An RF transistor in a plasma cleaner loses 5 W, which has to reach an aluminium block in front of the electronics box. This part is the box's floor and carries that heat. Depths run back from the block; heights start at the bench.

- **Block:** two M4 screws, 24 mm either side of the middle, 13 mm up, with 9 mm washers. The box's steel front wall, 1.21 mm thick, lies between. Its sides turn back to 13 mm deep, 80 mm across the outside; their lower ends are cut at 45°, rising from 2.4 mm up at 2.4 mm deep.
- **Copper plate:** lies on the floor under the transistor, 64 mm wide, 18 to 116 mm deep. Four M3 studs hold it, 27 mm either side, at 44 and 111 mm.
- **Cover:** slides on from behind, 80.6 mm wide inside, rear wall at 121.8 mm. M3 screws enter both sides, 7 mm up, at 18 and 107 mm.
- **Bench:** the cleaner (26 N) stands on the block and this floor. Nothing may protrude below.
- **Number:** 300 a year.

Heat decides the material. From the copper plate to the middle of the front flange is about 25 mm, through a section of 75 × 1.21 mm = 91 mm². In 5052 aluminium, 5 W lose 5 × 0.025 / (138 × 0.000091) = 10 K on the way. In steel it would be about 25 K.

5052 also folds well. The pan is laser-cut from 1.21 mm sheet, folded four times and powder coated, with the faces that pass heat left bare.

The front flange is 18.5 mm high. The screws' washers reach up to 17.5 mm, so they press on it fully and hold it flat against the wall.

Side flanges of 13 mm hold the nuts for the cover's screws. At 80 mm across them, the cover slides on with 0.3 mm a side. A rear flange of 9 mm stiffens the free edge.

The studs sit flush in 3 mm holes, so the underside stays flat.

The part in CadQuery (millimetres):

```python
"""Floor pan. The floor; its front flange leads the transistor's heat to the mounting block. Its origin is the middle of the block's rear lower edge."""

import cadquery as cq

AXIS_Z = 45  # source axis over the box's floor
BLOCK_Y = 75  # front of the mounting block
BLOCK_T = 16
BOX_Y, BOX_END_Y = BLOCK_Y + BLOCK_T, 214
BOX_W = 83
M4_CLEAR = 4.5
CLINCH_HOLE = 4.2
STUD_HOLE = 3
SHEET_T, BEND_R = 1.21, 1.21
BEND_OUT = BEND_R + SHEET_T
CHASSIS_W, CHASSIS_L = BOX_W - 3, BOX_END_Y - BOX_Y - 1.5
CHASSIS_FLAT = CHASSIS_W / 2 - BEND_OUT
SIDE_FLANGE, REAR_FLANGE, FRONT_FLANGE = 13, 9, 18.5
MITRE = SIDE_FLANGE - BEND_OUT
SIDE_SCREW_IN = 7
SIDE_SCREWS = [(y, SIDE_SCREW_IN) for y in (109, 198)]
CHASSIS_SCREWS = [(x, -32) for x in (-24, 24)]  # from the axis
GENERATOR_POSTS = [(x, y) for x in (-27, 27) for y in (135, 202)]


def side_flanges():
    """The two flanges that carry the cover, along the box's floor, mitred in front, with their holes for clinch nuts."""
    start, side = BEND_OUT + SHEET_T, CHASSIS_W / 2
    flange = (
        cq.Workplane("XZ", origin=(0, start, 0))
        .moveTo(CHASSIS_FLAT - 1, 0)
        .lineTo(CHASSIS_FLAT, 0)
        .tangentArcPoint((BEND_OUT, BEND_OUT))
        .lineTo(side, SIDE_FLANGE)
        .lineTo(side - SHEET_T, SIDE_FLANGE)
        .lineTo(side - SHEET_T, BEND_OUT)
        .tangentArcPoint((-BEND_R, -BEND_R))
        .lineTo(CHASSIS_FLAT - 1, SHEET_T)
        .close()
        .extrude(-(CHASSIS_L - BEND_OUT - start))
    )
    mitre = (
        cq.Workplane("YZ")
        .polyline([(start, BEND_OUT), (start + MITRE, SIDE_FLANGE), (start, SIDE_FLANGE)])
        .close()
        .extrude(BOX_W)
    )
    holes = (
        cq.Workplane("YZ")
        .pushPoints([(y - BOX_Y, z) for y, z in SIDE_SCREWS])
        .circle(CLINCH_HOLE / 2)
        .extrude(BOX_W)
    )
    flange = flange.cut(mitre).cut(holes)
    return flange.union(flange.mirror("YZ"))


pan = (
    cq.Workplane("YZ")
    .moveTo(SHEET_T, FRONT_FLANGE)
    .lineTo(SHEET_T, BEND_OUT)
    .tangentArcPoint((BEND_OUT, -BEND_OUT))
    .lineTo(CHASSIS_L - BEND_OUT, 0)
    .tangentArcPoint((BEND_OUT, BEND_OUT))
    .lineTo(CHASSIS_L, REAR_FLANGE)
    .lineTo(CHASSIS_L - SHEET_T, REAR_FLANGE)
    .lineTo(CHASSIS_L - SHEET_T, BEND_OUT)
    .tangentArcPoint((-BEND_R, -BEND_R))
    .lineTo(SHEET_T + BEND_OUT, SHEET_T)
    .tangentArcPoint((-BEND_R, BEND_R))
    .lineTo(2 * SHEET_T, FRONT_FLANGE)
    .close()
    .extrude(CHASSIS_FLAT, both=True)
    .union(side_flanges())
)
screw_holes = (
    cq.Workplane("XZ")
    .pushPoints([(x, AXIS_Z + z) for x, z in CHASSIS_SCREWS])
    .circle(M4_CLEAR / 2)
    .extrude(-2 * SHEET_T)
)
stud_holes = (  # for flush studs
    cq.Workplane("XY")
    .pushPoints([(x, y - BOX_Y) for x, y in GENERATOR_POSTS])
    .circle(STUD_HOLE / 2)
    .extrude(SHEET_T)
)

result = pan.cut(screw_holes).cut(stud_holes)
```
